This plate is the body of a carriage that carries a robot arm along two level rails. Positions are from its left end and mid-height. The rails' running edges lie 168 mm above and below, and the rollers press 11 mm inside them. Roller boxes bolt to its top and bottom edges with M12 screws and two 10 mm dowels each, centred at 135 and 1,225 mm. Their front rollers, 52 mm across and 24 mm wide, reach 37 mm forward of the plate's back, at 170 (top), 100 (bottom), 1,075, 1,175, 1,275 and 1,375 mm. The arm's riser bolts on at 1,225 mm: eight M16 at ±228 by ±50 and ±125 mm, and two 10 mm dowels at ±228 mm. It brings 7.5 kN m of tilt. An 81 mm pinion passes through at 710 mm, 33.5 mm up; its mount has four M16 at ±110 by ±70 mm. Small fittings screw to the front, and a sensor seat to the back, whose leads pass through a 40 mm hole at 170 mm, 53 mm down. A felt pinion's M12 axle passes through at 550 mm, 44 mm up. Buffers strike both ends with 70 kN. Twenty a year.

The edges decide the thickness. They take M12 threads, and 40 mm leaves 14 mm of steel on either side of each, or 13 mm in front where the riser's seat is milled. I plasma cut S355 over size and mill the edges, because the roller boxes take their alignment from them.

The plate is 1,570 × 340 mm. Rollers that reach 37 mm into 40 mm of plate would leave a useless skin, so ten slots, 60 wide and 28 deep, go right through. Their corners are rounded to 6 mm, which leaves 2 mm to the rollers, as these run 1 mm off their studs' axes. Corners of 10 mm would miss them by only 0.5 mm, and plasma does not cut that true. The riser's seat is milled 1 mm deep across the full height, and a 110 mm bore lets the pinion through.

Each rail pushes with 7.5 / 0.314 = 24 kN, only 32 mm beyond the riser's outer screws. That alone bends the plate to about 6 MPa. But the screws stand in two columns, 456 mm apart, and the four rollers between them, at 6 kN each, bring 12 × 228 - 6 × (150 + 50) = 1,536 N m. Without any help from the roller box, the 142 mm of plate between mid-height and the slots, 39 mm thick, would bear that at about 43 MPa. S355 of this thickness yields at 345 MPa, so strength is no concern.

The part in CadQuery (millimetres):

```python
"""Carriage plate."""

import math
import cadquery as cq

CARRIAGE_X, CARRIAGE_Z = 95, 2768
CARRIAGE_LENGTH, CARRIAGE_HEIGHT, CARRIAGE_THICK = 1570, 340, 40
CARRIAGE_BACK = -210
CARRIAGE_BOX_X = 230
CARRIAGE_SEAT = (520, 1)
STRIKER_SCREWS = (-42, 42)
DOWEL_FAST, DOWEL_SUNK = 9.98, 18
RAIL_HEIGHT, RAIL_GAP = 70, 2
RAIL_EDGE = CARRIAGE_HEIGHT / 2 - RAIL_GAP
RACK_MODULE, RACK_SIDE, RACK_PINION, RACK_FELT = 3, 30, 25, 18
RACK_PITCH = math.pi * RACK_MODULE
RACK_LINE = CARRIAGE_Z + RAIL_EDGE - RAIL_HEIGHT - RACK_SIDE + RACK_MODULE
DRIVE_X, DRIVE_Z = 805, RACK_LINE - RACK_MODULE * RACK_PINION / 2
FELT_X, FELT_Z = DRIVE_X - 17 * RACK_PITCH, RACK_LINE - RACK_MODULE * RACK_FELT / 2
DRIVE_PLATE_SCREWS = [(x, y) for x in (-110, 110) for y in (-70, 70)]
ADJUSTER_Z = 2645
ADJUSTER_SCREWS = [(-26, 0), (26, 0)]
SHORT_BOX = dict(faces=(35,), screws=(-43, -23, 93, 113), pins=(-6, 76))
LONG_BOX = dict(faces=(-150, -50, 50, 150), screws=(-216, -100, 0, 100, 216), pins=(-194, 194))
BUFFER_NEAR_Z, BUFFER_FAR_Z = 2740, 2765
ARM_X = 1320
RISER_PINS = [(-228, 0), (228, 0)]
RISER_SCREWS = [(x, y) for x in (-228, 228) for y in (-125, -50, 50, 125)]
ROLLER_BOXES = [(SHORT_BOX, CARRIAGE_BOX_X), (LONG_BOX, ARM_X)]
GUARD_X, GUARD_Z = 310, 2788
GUARD_SCREWS = [(x, y) for x in (-135, 135) for y in (-122, 100)]
PUMP_X, PUMP_Z = 280, 2860
PUMP_SCREWS = [(-66, -25), (66, -25), (-66, 15), (66, 15)]
JUNCTION_X, JUNCTION_Z = 320, 2715
JUNCTION_SCREWS = [(x, y) for x in (-93, 93) for y in (-48, 48)]
JUNCTION_HOLE, JUNCTION_WAY, JUNCTION_BOARD = (-55, 0), 40, (10, 0)
SENSOR_BOARD_SCREWS = [(x, y) for x in (-30, 30) for y in (-40, 40)]
FORK_X, FORK_Z = 330, 2717
FORK_SEAT_SCREWS = [(30, -30), (30, 30)]
MIDDLE = [(0, 0)]


def shifted(spots, x, y):
    return [(u + x, v + y) for u, v in spots]


def on_carriage(spots, x, z):
    """Places round (x, z) of the product, on the carriage plate's own face."""
    return shifted(spots, x - CARRIAGE_X, z - CARRIAGE_Z)


CARRIAGE_CLIPS = [(x - CARRIAGE_X, 137) for x in (600, 1000)]

half, thick = CARRIAGE_HEIGHT / 2, CARRIAGE_THICK
bottom = cq.Workplane("XY", origin=(0, 0, -thick))
part = bottom.box(CARRIAGE_LENGTH, CARRIAGE_HEIGHT, thick, centered=(False, True, False))

# roller boxes: notches, screws and dowels along both long edges
for side in (-1, 1):
    edge = cq.Workplane(cq.Plane(origin=(0, side * half, -thick / 2), xDir=(1, 0, 0), normal=(0, side, 0)))
    for box, x in ROLLER_BOXES:
        faces, bolts, pins = (
            [(x - CARRIAGE_X + side * u, 0) for u in box[row]] for row in ("faces", "screws", "pins")
        )
        notches = (
            cq.Workplane("XY", origin=(0, side * (half - 4), -thick))
            .pushPoints(faces)
            .rect(60, 48)
            .extrude(thick)
            .edges("|Z")
            .fillet(6)
        )
        part = (
            part.cut(notches)
            .copyWorkplane(edge)
            .pushPoints(bolts)
            .hole(12, 22)
            .pushPoints(pins)
            .hole(DOWEL_FAST, DOWEL_SUNK + 2)
        )

# striker screws in the two ends
for x, z, way in ((0, BUFFER_NEAR_Z, -1), (CARRIAGE_LENGTH, BUFFER_FAR_Z, 1)):
    end = cq.Workplane(
        cq.Plane(origin=(x, z - CARRIAGE_Z, -thick / 2), xDir=(0, way, 0), normal=(way, 0, 0))
    )
    part = part.copyWorkplane(end).pushPoints([(u, 0) for u in STRIKER_SCREWS]).hole(10, 20)

# machined seat of the riser, with its dowels
seat_width, seat_depth = CARRIAGE_SEAT
riser_seat = cq.Workplane("XY", origin=(ARM_X - CARRIAGE_X, 0, -seat_depth))
part = (
    part.cut(riser_seat.rect(seat_width, 2 * CARRIAGE_HEIGHT).extrude(2))
    .copyWorkplane(riser_seat)
    .pushPoints(RISER_PINS)
    .hole(DOWEL_FAST, DOWEL_SUNK + 2)
)

# holes from the front face
part = (
    part.copyWorkplane(cq.Workplane("XY"))
    .pushPoints(on_carriage(MIDDLE, DRIVE_X, DRIVE_Z))
    .hole(110)
    .pushPoints(
        on_carriage(RISER_SCREWS, ARM_X, CARRIAGE_Z) + on_carriage(DRIVE_PLATE_SCREWS, DRIVE_X, DRIVE_Z)
    )
    .hole(16)
    .pushPoints(
        on_carriage(GUARD_SCREWS, GUARD_X, GUARD_Z) + on_carriage(ADJUSTER_SCREWS, DRIVE_X, ADJUSTER_Z)
    )
    .hole(10, 18)
    .pushPoints(on_carriage(PUMP_SCREWS, PUMP_X, PUMP_Z))
    .hole(8, 16)
    .pushPoints(on_carriage(JUNCTION_SCREWS, JUNCTION_X, JUNCTION_Z))
    .hole(5, 12)
    .pushPoints(on_carriage(shifted(SENSOR_BOARD_SCREWS, *JUNCTION_BOARD), JUNCTION_X, JUNCTION_Z))
    .hole(3, 8)
    .pushPoints(on_carriage([JUNCTION_HOLE], JUNCTION_X, JUNCTION_Z))
    .hole(JUNCTION_WAY)
    .pushPoints(CARRIAGE_CLIPS)
    .hole(6, 12)
    .pushPoints(on_carriage(MIDDLE, FELT_X, FELT_Z))
    .hole(12.5)
)

# fork seat screws from the rear face
fork_screws = bottom.pushPoints(on_carriage(FORK_SEAT_SCREWS, FORK_X, FORK_Z)).circle(5 / 2).extrude(10)

result = part.cut(fork_screws)
```
